For daily checks the operator opens the hood on either side, with one hand. Design that door.

Measured from the machine's centre plane and the hood's lower edge, the skins ahead of and behind the door run up at 466 mm out to 385 mm height, slope in to 393 mm out at 473 mm, and go flat to the centre. They are 2 mm sheet, 794 mm apart, and the door lies flush with them. A fixed strip below ends at 71 mm height.

The hinge pin runs along the roof 26 mm from the centre plane; its leaf lies on the door's top from 32 to 51 mm out, its middle 10.5 mm ahead of the door's on either side. A 250 N gas spring holds the door open; its lug is welded under the door's roof half, 230 mm out and 56 mm from the rear end on either side. The latch's hook has two 4 mm rivets, 18 mm apart, at 93.5 mm height and mid-length, and pulls down with 1,000 N. 300 a year.

The door continues its neighbours' outline, so it is one 2 mm sheet with two bends: side, shoulder and half the roof. DC01 folds cleanly to the tight 2 mm inside radius that matches the skins. At this number a laser and a press brake do it without a tool of its own.

The two bends also stiffen the panel along its length, so it needs no frame. It weighs 785 × 788 × 2 mm of steel, about 9.7 kg, which one hand can manage with the gas spring's help.

It is 788 mm long and leaves 3 mm at each end. The lower edge is at 74 mm, 3 mm above the fixed strip. The roof edge stops 33 mm from the centre plane, beside the hinge's knuckles, and the leaf is welded on top. Two 4.3 mm holes take the hook's rivets.

Both halves of its length are alike, so the same door turned round fits the other side. Only the welded-on pieces then change places: the gas spring's lug goes to the other end, and the hinge's leaf 10.5 mm to the other side of mid-length.

The part in OpenSCAD (millimetres):

```openscad
// Door.

$fn = 96;

SHEET = 2;
SHEET_R = 2;
GAP = 1.5;
HOOD_HALF = 466;
ROOF_HALF = 393;
HOOD_H = 473;
SIDE_H = 385;
DOOR_Y0 = -207;
DOOR_Y1 = 584;
DOOR_H = 74;
DOOR_EDGE_X = 33;
LATCH_H = 53;
CATCH_REACH = 29.5;
CATCH_HOLE_X = 11;
CATCH_PITCH = 18;
RIVET_HOLE = 4.3;
DOOR_L = DOOR_Y1 - DOOR_Y0 - 2 * GAP;
eps = 0.1;

function row_of(count, pitch) = [for (k = [0 : count - 1]) (k - (count - 1) / 2) * pitch];

function hood_line(low = 0, end = 0) =
    [[HOOD_HALF, low], [HOOD_HALF, SIDE_H], [ROOF_HALF, HOOD_H], [end, HOOD_H]];

// The area under the hood line, with its corners rounded about the bend centres.
module under_hood(radius) {
    offset(r = radius)
        offset(delta = -(SHEET + SHEET_R))
            polygon(concat(hood_line(), [[0, 0]]));
}

// The section of the bent sheet, cut off at the door's two edges.
module door_section() {
    intersection() {
        difference() {
            under_hood(SHEET_R + SHEET);
            under_hood(SHEET_R);
        }
        translate([DOOR_EDGE_X, DOOR_H])
            square([HOOD_HALF, HOOD_H]);
    }
}

// A gull-wing door, the same on both sides.
module door() {
    difference() {
        rotate([90, 0, 0])
            linear_extrude(DOOR_L, center = true)
                door_section();
        for (y = row_of(2, CATCH_PITCH))
            translate([HOOD_HALF - SHEET - eps, y, LATCH_H + CATCH_REACH + CATCH_HOLE_X])
                rotate([0, 90, 0])
                    cylinder(d = RIVET_HOLE, h = SHEET + 2 * eps);
    }
}

door();
```
